- Holds down the rear of a lift-off canopy. It must snap shut by itself and open with a fingertip.
- Datum: rear lower edge of the latch's cover plate; y aft, z up.
- It slides along y in a box 4.4 mm wide, from z −9 to 0. The box's rear wall, y −5.2 to −4, has a slot 3.3 mm wide.
- The plate, 2.3 mm thick at its crown, has a finger slot 3.3 mm wide from y −11.4 to −5.2.
- The keeper's face is at y 0.5 and leans 22° aft; the canopy comes down along it. Its opening is 4 mm wide, with the roof at z 0.
- Spring: 3.1 mm inside, centred on z −3, seated at y −24.3. It pushes aft with about 1.7 N at 9.3 mm length and 2.8 N at 6.1 mm.
- Lifting load 5 N.
- No grease; dust and grass.
- 3,000 a year.

It slides dry against plastic, so I mould it in acetal. One moulding holds the nose, the finger knob and the spring's pin.

The bolt is 3 mm wide and 8.75 mm high, and reaches 2.4 mm under the keeper's roof. Its nose slopes at 53°, so pressing the canopy down along the leaning face drives it back: 2.8 N of spring needs about 2.8 × (1 / tan 53° − tan 22°) = 1 N, before friction. At the keeper's face the nose is still 3.6 mm high. Even with the 5 N load at its tip, the bending stress stays under 4 MPa.

The knob is 3 mm long in a 6.2 mm slot. That gives 3.2 mm of travel, enough to clear the keeper, and the slot's ends are the stops. It stands 2 mm above the plate and has rounded edges.

A flange 4.1 mm wide at the front end guides the bolt in the box. A pin of 2.6 mm, 4 mm long, keeps the spring in line.

CAD program (FreeCAD, mm):

```python
"""Latch bolt."""

import math
import FreeCAD as App
import Part
from FreeCAD import Vector

BOX_Y = (-25.5, -4)
BOX_W = 6.8
BOX_DEPTH = 9
BOX_WALL = 1.2
KNOB_L, KNOB_TOP, LATCH_PLAY = 3, 4.3, 0.15
BOLT_W = 3
BOLT_BACK = -15
BOLT_TIP = 2.9
BOLT_LAND = 0.5
BOLT_RAMP = 53
SPRING_Z = -3


def tan(degrees):
    return math.tan(math.radians(degrees))


low, top, knob = -BOX_DEPTH + 0.1, -LATCH_PLAY, BOX_Y[1] - BOX_WALL
heel = BOLT_TIP - (top - BOLT_LAND - low) / tan(BOLT_RAMP)

# the nose's ramp rides over the keeper as the canopy is pressed home
side = [(BOLT_BACK, low), (heel, low), (BOLT_TIP, top - BOLT_LAND), (BOLT_TIP, top), (knob, top), (knob, KNOB_TOP),
        (knob - KNOB_L, KNOB_TOP), (knob - KNOB_L, top), (BOLT_BACK, top), (BOLT_BACK, low)]
profile = Part.makePolygon([Vector(-BOLT_W / 2, y, z) for y, z in side])
bolt = Part.Face(profile).extrude(Vector(BOLT_W, 0, 0))
knob_edges = [e for e in bolt.Edges
              if abs(e.CenterOfMass.z - KNOB_TOP) < 1e-4 and abs(e.CenterOfMass.x) < 1e-4]
bolt = bolt.makeFillet(1.2, knob_edges)

foot_w = BOX_W - 2 * BOX_WALL - 2 * LATCH_PLAY
foot = Part.makeBox(foot_w, 1.5, top - low, Vector(-foot_w / 2, BOLT_BACK, low))

# the spring's guide pin
pin = Part.makeCone(1.3, 1.3 - 4 * tan(3), 4, Vector(0, BOLT_BACK, SPRING_Z), Vector(0, -1, 0))

result = bolt.fuse([foot, pin]).removeSplitter()
Part.show(result)
```
